This part closes the front of a 42 mm square stepper motor, centres the rotor in the stator and locates the gearbox. Heights are from the stator's front face.
- Stator corners are arcs of 49.985 mm diameter. Up to 3 mm of their depth may be gripped.
- Front ball bearing: 16 mm outside, 8.5 mm inner ring, from 1 to 6 mm. The rotor's air gap is only 0.05 mm.
- Windings and their former fill an octagon 37.7 mm across flats, 4 mm high, outside a 28.8 mm circle.
- Four M3 tie screws pass through on a 31 mm square.
- The gearbox seats at 6.5 mm and is centred by a 22 mm bore. A hub turns at 8.9 mm.
- It stands in view and should be black. 3,000 a year.

Stator and bearing must share one axis within a fraction of 0.05 mm, while the rest is a thin shell. So it is die-cast in A380, turned only on its seats, drilled, and painted black with the seats masked.

Corner lips 2 mm deep, bored to 50 mm, grip the stator's arcs with 0.015 mm of play. The bearing bore ends at 6 mm, just behind the gearbox boss, which stands 2 mm high at 21.985 mm. That leaves 2.5 mm of metal in front of the bearing, with a 9 mm hole that clears its inner ring. Around the bearing a nest of 19.6 mm gives 1.8 mm of wall and stays well inside the windings.

The winding room is an octagon 38.6 mm across and 4.8 mm deep. Side walls and floor are both about 1.7 mm, even enough to cast well. The four corners are solid, 7.7 mm from the winding room to the outside, and may be porous inside. Their screw holes are plain and the tie screws only press the metal together, so it can bear some pores. Draft is 1° outside and 3° inside.

The model, in build123d:

```python
"""Front cap."""

from math import cos, radians, sin, sqrt, tan
from build123d import *

BODY = 42
BOLT_SQUARE = 31  # NEMA 17
FRONT_CAP_H = 6.5
BOLT_HOLE_D = 3.2
LEAD_IN, EDGE_BREAK = 0.3, 0.2
SLIP = 0.015  # play of a pilot in its bore
CAP_CORNER = 3.8
CAP_BLEND = 1.5
REGISTER_D, LIP_H = 50, 2  # the corner lips centre the cap on the stator
DRAFT_OUT = 1
DRAFT_IN = 3
CAP_ROOM, ROOM_CORNER, CAP_FILLET = 38.6, 1.4, 0.8  # octagon round the windings
FRONT_FLOOR_T = 1.7
NEST_D, NEST_SUNK, CAP_HOLE_D = 19.6, 1.2, 9  # boss round the bearing
MOTOR_BOSS_D, MOTOR_BOSS_H = 22, 2  # NEMA 17
POLES = 8
BEARING_D = 16
BEARING_H = 5
BEARING_OUT = 1  # from the stator's faces
UP = (Align.CENTER, Align.CENTER, Align.MIN)
DOWN = (Align.CENTER, Align.CENTER, Align.MAX)


def polar(r, angle):
    return r * cos(radians(angle)), r * sin(radians(angle))


def circle_of(d, count, start=0):
    return [polar(d / 2, start + 360 * k / count) for k in range(count)]


BOLTS = circle_of(BOLT_SQUARE * sqrt(2), 4, 45)


def rims(builder, *circles):
    """The round edges about the axis with these diameters and heights."""
    return [e for e in builder.edges().filter_by(GeomType.CIRCLE) for d, z in circles
            if abs(2 * e.radius - d) < 1e-3 and (e.arc_center - Vector(0, 0, z)).length < 1e-3]


def level(builder, z):
    """The flat faces at one height."""
    return builder.faces().filter_by(Plane.XY).filter_by(lambda face: abs(face.center().Z - z) < 1e-4)


def on_top(points, z):
    return [Location((x, y, z)) for x, y in points]


def cut_square(corner, blend=0, z=0):
    """The body's section."""
    with BuildSketch(Plane.XY.offset(z)) as square:
        Rectangle(BODY, BODY)
        chamfer(square.vertices(), corner)
        if blend:
            fillet(square.vertices(), blend)
    return square.sketch


def octagon(across, blend=0, z=0):
    with BuildSketch(Plane.XY.offset(z)) as outline:
        RegularPolygon(across / 2, POLES, major_radius=False, rotation=180 / POLES)
        if blend:
            fillet(outline.vertices(), blend)
    return outline.sketch


def cap_shell(height, floor):
    """The cap without its boss, bearing seat and holes: walls, corner lips, room for the windings and a bearing nest."""
    depth = height - floor
    with BuildPart() as cap:
        extrude(cut_square(CAP_CORNER, CAP_BLEND), height, taper=DRAFT_OUT)
        extrude(cut_square(CAP_CORNER, CAP_BLEND), -LIP_H, taper=DRAFT_OUT)
        Cylinder(REGISTER_D / 2, LIP_H, align=DOWN, mode=Mode.SUBTRACT)
        with Locations((0, 0, -LIP_H)):
            Cone(REGISTER_D / 2 + EDGE_BREAK, REGISTER_D / 2 - EDGE_BREAK, 2 * EDGE_BREAK, align=UP, mode=Mode.SUBTRACT)
        extrude(octagon(CAP_ROOM, ROOM_CORNER), depth, taper=DRAFT_IN, mode=Mode.SUBTRACT)
        with Locations((0, 0, NEST_SUNK)):
            Cone(NEST_D / 2, NEST_D / 2 + (depth - NEST_SUNK) * tan(radians(DRAFT_IN)), depth - NEST_SUNK, align=UP)
        fillet(level(cap, depth).edges(), CAP_FILLET)
    return cap.part


top, boss_d = FRONT_CAP_H + MOTOR_BOSS_H, MOTOR_BOSS_D - SLIP
with BuildPart() as cap:
    add(cap_shell(FRONT_CAP_H, FRONT_FLOOR_T))
    with Locations((0, 0, FRONT_CAP_H)):
        Cylinder(boss_d / 2, MOTOR_BOSS_H, align=UP)
    Cylinder(BEARING_D / 2, BEARING_OUT + BEARING_H, align=UP, mode=Mode.SUBTRACT)
    Cylinder(CAP_HOLE_D / 2, top, align=UP, mode=Mode.SUBTRACT)
    chamfer(rims(cap, (boss_d, top), (BEARING_D, NEST_SUNK)), LEAD_IN)
    with Locations(*on_top(BOLTS, FRONT_CAP_H)):
        Hole(BOLT_HOLE_D / 2)  # the tie screws pass on into the gearbox

result = cap.part
```
